A floor beam for a travelling carriage is open at one end and needs closing. Twelve closures a year.

What it meets, measured from the beam's vertical centreline:
- a bottom flange 180 wide and a top flange 170 wide, with 140 clear between them;
- the end of a 20 mm web on the centreline;
- a sheet cover whose 3 mm lip lies against the underside of the top flange, from 55 to 93 on the outer side. Left and right beams have it on opposite hands.

The carriage's runner blocks stop 840 short of this end, so the part sees only the forces of welding, milling and lifting. It must hold the flanges square to each other. Nothing may stand out beyond the 180 flange. It is painted with the beam in a dusty welding hall.

This is a flat S355 plate, laser cut and welded to both flanges and the web. It is 20 thick like the web, so both can be cut from the same plate, and it is stiff enough to keep the flanges square while the beam is machined.

The outline is 170 wide and fills the 140 between the flanges. Each upper corner has a notch 10 deep, starting 50 from the centreline. The cover's lip begins at 55, so it passes with 5 to spare sideways and 7 below.

Only one notch is needed on any one beam. Cutting both makes the plate symmetrical, and the same piece then fits left and right beams, with either face outward. It needs no holes.

The part in FreeCAD (millimetres):

```python
"""End plate. Notched for the cover's lip."""

import FreeCAD as App
import Part
from FreeCAD import Vector

WEB_H = 140
CAP_W = 170
SPLICE_T = 20


def plate(outline, t):
    """A flat plate on z = 0."""
    points = [Vector(x, y, 0) for x, y in outline]
    face = Part.Face(Part.makePolygon(points + points[:1]))
    return face.extrude(Vector(0, 0, t))


half = [(CAP_W / 2, -WEB_H / 2), (CAP_W / 2, WEB_H / 2 - 10), (50, WEB_H / 2 - 10), (50, WEB_H / 2)]

result = plate(half + [(-x, y) for x, y in half[::-1]], SPLICE_T)
Part.show(result)
```
